To empty a robot cleaner, the owner opens its lid and lifts the dust bin straight up. Design the folding handle.

The datum is the handle's pivot line, which runs across the bin. Two lugs stand 96.6 mm apart; from each a fixed 2 mm pin points inward by 5.3 mm. The bin's top is 2.6 mm below the line. The handle must swing through 180 degrees and lie flat on either side, on rests 27 mm from the line whose tops are 2 mm below it. The closed robot lid is 4 mm above the line. Raised edges on the bin limit the reach to 33 mm. On each side of the line the bin has a hollow for two fingertips, 28 mm wide and 4.75 mm deep, from 7 to 24 mm out.

The full bin weighs 0.35 kg; allow 10 N for a jerk. It gets rinsed under the tap. 100,000 a year.

Lying flat either way calls for a flat bail that is symmetrical about its pivot plane. It's 4 mm thick, so it rests 2 mm below the line on both sides and stays 2 mm under the closed lid. It is 96 mm wide between the lugs and reaches 30 mm.

The grip is 8 mm wide. Its inner edge is 22 mm from the pivots, so the hollow runs 2 mm on beneath it and a fingertip can hook under. With 10 N in the middle of a 91 mm span the moment is 228 N mm, and 4 x 8² / 6 = 43 mm³ gives 5 MPa. Plain ABS carries that easily and stands rinsing.

The side arms are 4.6 mm wide and end in round eyes with 2.2 mm holes, which turn freely on the pins. The outer corners have a radius of 12 mm and the inner ones 7, for the hand and for the flow of plastic. Everything is injection moulded in one piece, parted at mid-thickness. The pin holes lie across the mould's draw, so a side core forms each of them.

The part in CadQuery (millimetres):

```python
"""Bin handle."""

import cadquery as cq

RUN = 0.2
GEAR_PIN = 2
HANDLE_W = 96
HANDLE_L = 30
HANDLE_BAR = 4

half, r = HANDLE_W / 2, HANDLE_BAR / 2

bail = (
    cq.Workplane("XY")
    .box(HANDLE_L, HANDLE_W, HANDLE_BAR, centered=(False, True, True))
    .edges("|Z and >X")
    .fillet(12)
)
barrel = cq.Workplane("XZ").circle(r).extrude(half, both=True)
opening = (
    cq.Workplane("XY", origin=(-20, 0, 0))
    .box(HANDLE_L - 8 + 20, HANDLE_W - 2 * 4.6, 3 * HANDLE_BAR, centered=(False, True, True))
    .edges("|Z and >X")
    .fillet(7)
)
pin_hole = cq.Workplane("XZ").circle((GEAR_PIN + RUN) / 2).extrude(HANDLE_W, both=True)

handle = bail.union(barrel).cut(opening).cut(pin_hole)

result = handle
```
